- Carries a turning feed roller in the mouth of a bell-shaped knife.
- Datum: roller centre; x with the feed, y back along the roller, z up, mm.
- Roller: 56 diameter, 50 long; its core turns between y = −34.5 and 25.5.
- Axle: 9.96 diameter, 92 rpm, through both sides; its 14 mm shoulder begins at y = 31.6.
- Stem: along x at y = −18, with a 10.04 end to be pressed in 10.5 deep and a 12 mm shoulder at x = −43. A fixed boss face lies at x = −43.1.
- Knife: from x = 4 on, inside radius 56.5 about an axis 28 below the roller's.
- Work plate about 17 above the roller's axis.
- Load: 100 N down on the roller. Leather dust; oiled by hand.
- Make 300 a year.

The axle turns slowly, and separate bushes would thicken the sides where the knife leaves little room. I mill the whole fork from phosphor bronze and let it be its own bearing. The rear side takes about 57 N on 5.9 × 10 mm, or 1 MPa.

The sides are 5.9 mm thick with 0.1 mm play at each end of the core. The fork is 18 mm high. Its front upper corner is then 54.9 mm from the knife's axis, 1.6 inside the bell.

The bridge is 11 mm thick and stands 4 mm clear of the roller. Its corners have 4.5 mm radii for an ordinary cutter. A reamed 10 mm hole takes the stem, which seats on its shoulder. The two axle bores are reamed in one pass, so they line up. A 2 mm hole in the top of each side leads oil to the axle.

The part in OpenSCAD (millimetres):

```openscad
// Cradle.

$fn = 96;

PLAY = 0.1;
ROLLER_L = 50;
ROLLER_X = 0;
ROLLER_HUB = 9;
CORE_END = ROLLER_L / 2 + 0.5;
CHEEK_Y = [CORE_END + PLAY, 31.5];
BRIDGE_X = [-43, -32];
CRADLE_H = 18;
STEM_Y = -18;

back = BRIDGE_X[0];
face = BRIDGE_X[1];
inner = CHEEK_Y[0];
outer = CHEEK_Y[1];
tip = ROLLER_X + CRADLE_H / 2;
front = -outer - ROLLER_HUB;
behind = -inner - ROLLER_HUB;

fillet_r = 4.5;
eps = 0.01;

// rectangle with its two corners at x0 rounded
module round_back(x0, x1, y0, y1, r) {
    hull() {
        for (y = [y0 + r, y1 - r])
            translate([x0 + r, y]) circle(r);
        translate([x0 + r, y0]) square([x1 - x0 - r, y1 - y0]);
    }
}

module cradle() {
    difference() {
        linear_extrude(CRADLE_H, center = true)
            difference() {
                round_back(back, tip, front, outer, fillet_r);
                round_back(face, tip + eps, behind, inner, fillet_r);
            }

        translate([ROLLER_X, outer + eps, 0])
            rotate([90, 0, 0])
                cylinder(d = 10, h = 2 * outer + ROLLER_HUB + 2 + eps);

        translate([back - eps, STEM_Y, 0])
            rotate([0, 90, 0])
                cylinder(d = 10, h = 12 + eps);

        // oil holes
        for (y = [(inner + outer) / 2, -(inner + outer) / 2 - ROLLER_HUB])
            translate([ROLLER_X, y, CRADLE_H / 2 - 5])
                cylinder(d = 2, h = 5 + eps);
    }
}

cradle();
```
